This panel closes one corner of a generator canopy, beside the silencer. x runs back from the canopy's end, y inward from its side, z from the ground.
- It covers the side up to x = 770 and the end up to y = 305, from the skid at z = 440.
- The side stops at z = 2,044 under the roof's eave. The end goes on to z = 2,148 and closes the end of the roof, whose edge has a 50 mm chamfer.
- Neighbouring walls are 60 mm deep. All joints use M8 bolts 42 mm behind the outer face.
- Skid: x = 160 and 600 on the side, y = 180 on the end. Roof: x = 160 and 600.
- Side neighbour: z = 592, 1,242 and 1,892. End neighbours: z = 495, 590, 1,995 and 2,090.
- 25 mm foam is glued inside, and a welded rail carries half of a 25 kg cover.
- Rain, snow and noise must stay on their own sides. 200 a year.

Rain and noise would find a joint on the canopy's corner, so side and end are one sheet, bent round the upright edge. It is 2 mm DC01, laser cut and folded, and powder coated after the cover's rail has been welded on.

Flanges 60 mm deep match the neighbouring walls and stiffen the large faces. The bolts sit 42 mm in for the sake of the foam: its inner face is 27 mm behind the outer face, and an M8 head reaches 7.5 mm from its axis, which leaves 7.5 mm between head and foam. The holes are 9 mm.

The side ends in a flange under the eave, where the roof is bolted down. The end has no flange at that height. It runs up to z = 2,148 as a gable with its corner cut at 45 degrees, so that it follows the roof's chamfer. The flange toward the end panels goes up with it and takes the highest bolt, at z = 2,090.

Where the two bottom flanges meet, they are mitred with a narrow gap.

CAD program (FreeCAD, mm):

```python
"""Near front corner."""

import FreeCAD as App
import Part
from FreeCAD import Vector
import math

WIDTH = 1600
HEIGHT = 2150
HALF = WIDTH / 2
SHEET = 2
CLEAR = {3: 3.4, 4: 4.5, 5: 5.5, 6: 6.6, 8: 9, 10: 11, 12: 13.5, 16: 17.5, 20: 22}
UP = Vector(0, 0, 1)
AFT = Vector(1, 0, 0)
FAR = Vector(0, 1, 0)
SKID_TOP = 440
WALL = 60
BOLT_LINE = 42
WALL_TOP = 2044
CHAMFER = 50
MID = (SKID_TOP + WALL_TOP) / 2
GABLE_TOP = HEIGHT - SHEET
CORNER_X = 770
END_HALF = 495
WALL_BOLT_X = (160, 600, 850, 1180, 1400, 1860, 2360, 2820, 3030, 3350, 3650, 3900)  # into skid and roof
END_BOLT_Y = (-620, -400, 0, 400, 620)
SEAM_Z = [MID + dz for dz in (-650, 0, 650)]
FRONT_SEAM_Z = (495, 590, 1995, 2090)
AXES = {
    "X": (App.Rotation(Vector(1, 1, 1), 120), AFT),  # profile in y, z
    "Y": (App.Rotation(Vector(1, 0, 0), 90), FAR),  # profile in x, z
    "Z": (App.Rotation(), UP),  # profile in x, y
}


def outline(*corners):
    """A polygon; a third number rounds that corner."""
    spots = [Vector(c[0], c[1], 0) for c in corners]
    starts, ends, arcs = [], [], []
    for i, (corner, spot) in enumerate(zip(corners, spots)):
        if len(corner) < 3:
            starts.append(spot)
            ends.append(spot)
            arcs.append(None)
            continue
        radius = corner[2]
        a = (spots[i - 1] - spot).normalize()
        b = (spots[(i + 1) % len(spots)] - spot).normalize()
        half = a.getAngle(b) / 2
        reach = radius / math.tan(half)
        middle = spot + (a + b).normalize() * (radius / math.sin(half) - radius)
        starts.append(spot + a * reach)
        ends.append(spot + b * reach)
        arcs.append(Part.Arc(starts[-1], middle, ends[-1]).toShape())
    edges = []
    for i, arc in enumerate(arcs):
        if arc:
            edges.append(arc)
        edges.append(Part.LineSegment(ends[i], starts[(i + 1) % len(starts)]).toShape())
    return Part.Face(Part.Wire(edges))


def bent(points, thickness, radius=None):
    """The section of a folded strip, whose metal lies to the left of the line through the points."""
    radius, spots = radius or thickness, [Vector(p[0], p[1], 0) for p in points]
    ways = [(b - a).normalize() for a, b in zip(spots, spots[1:])]
    lefts = [Vector(-w.y, w.x, 0) for w in ways]
    one, other = [], []
    for spot, a, b in zip(spots, lefts[:1] + lefts, lefts + lefts[-1:]):
        back, turn = spot + (a + b) * (thickness / (1 + a.dot(b))), a.cross(b).z
        radii = ((), ()) if abs(turn) < 1e-9 else ((radius + thickness,), (radius,))[::1 if turn > 0 else -1]
        one.append((spot.x, spot.y, *radii[0]))
        other.append((back.x, back.y, *radii[1]))
    return outline(*one, *other[::-1])


def prism(axis, face, start, end):
    rotation, way = AXES[axis]
    face.Placement = App.Placement(way * start, rotation)
    return face.extrude(way * (end - start))


def holes(axis, centres, diameter, start, end):
    rotation, way = AXES[axis]
    return [Part.makeCylinder(diameter / 2, end - start, rotation.multVec(Vector(u, v, 0)) + way * start, way)
            for u, v in centres]


def fold(axis, points, start, end, thickness=SHEET, radius=None):
    return prism(axis, bent(points, thickness, radius), start, end)


def bolts_between(left, right):
    """The skid and roof bolts on a stretch of wall, measured from its left edge."""
    return [abs(x - left) for x in WALL_BOLT_X if min(left, right) < x < max(left, right)]


def flange_holes(along, *levels):
    cuts = []
    for z in levels:
        cuts += holes("Z", [(x, BOLT_LINE) for x in along], CLEAR[8], z - SHEET, z + SHEET)
    return cuts


def seam_holes(heights, *edges, d=CLEAR[8]):
    cuts = []
    for x in edges:
        cuts += holes("X", [(BOLT_LINE, z) for z in heights], d, x - SHEET, x + SHEET)
    return cuts


def corner(end_x, seam_x, end_seam):
    """Wraps a corner: the side face runs along x, the end face along y and up into the gable."""
    side, end, zone = abs(seam_x - end_x), HALF - END_HALF, 2 * SHEET
    wrap = fold("Z", [(WALL, end), (0, end), (0, 0), (side, 0), (side, WALL)], SKID_TOP + zone, WALL_TOP - zone)
    side_flanges = fold("X", [(WALL, WALL_TOP), (0, WALL_TOP), (0, SKID_TOP), (WALL, SKID_TOP)], zone, side - zone)
    end_flange = fold("Y", [(0, MID), (0, SKID_TOP), (WALL, SKID_TOP)], zone + 1, end - zone)
    mitre = prism("Z", outline((zone, zone), (zone + 1, zone), (WALL + 2, WALL + 1), (WALL + 1, WALL + 2), (zone, zone + 1)),
                  SKID_TOP, SKID_TOP + SHEET)
    gable = prism("X", outline((zone, WALL_TOP - zone), (end - zone, WALL_TOP - zone), (end - zone, GABLE_TOP),
                               (CHAMFER - SHEET, GABLE_TOP), (zone, HEIGHT - CHAMFER + zone)), 0, SHEET)
    gable_flange = fold("Z", [(WALL, end), (0, end), (0, end - WALL)], WALL_TOP - zone, GABLE_TOP)
    body = wrap.multiFuse([side_flanges, end_flange, gable, gable_flange]).removeSplitter()

    cuts = [mitre]
    cuts += flange_holes(bolts_between(end_x, seam_x), SKID_TOP, WALL_TOP)
    cuts += holes("Z", [(BOLT_LINE, HALF - END_BOLT_Y[-1])], CLEAR[8], SKID_TOP, SKID_TOP + SHEET)
    cuts += holes("Y", [(BOLT_LINE, z) for z in end_seam], CLEAR[8], end - SHEET, end)
    return body.cut(cuts)


def front_corner():
    return corner(0, CORNER_X, FRONT_SEAM_Z).cut(seam_holes(SEAM_Z, CORNER_X))


result = front_corner()
Part.show(result)
```
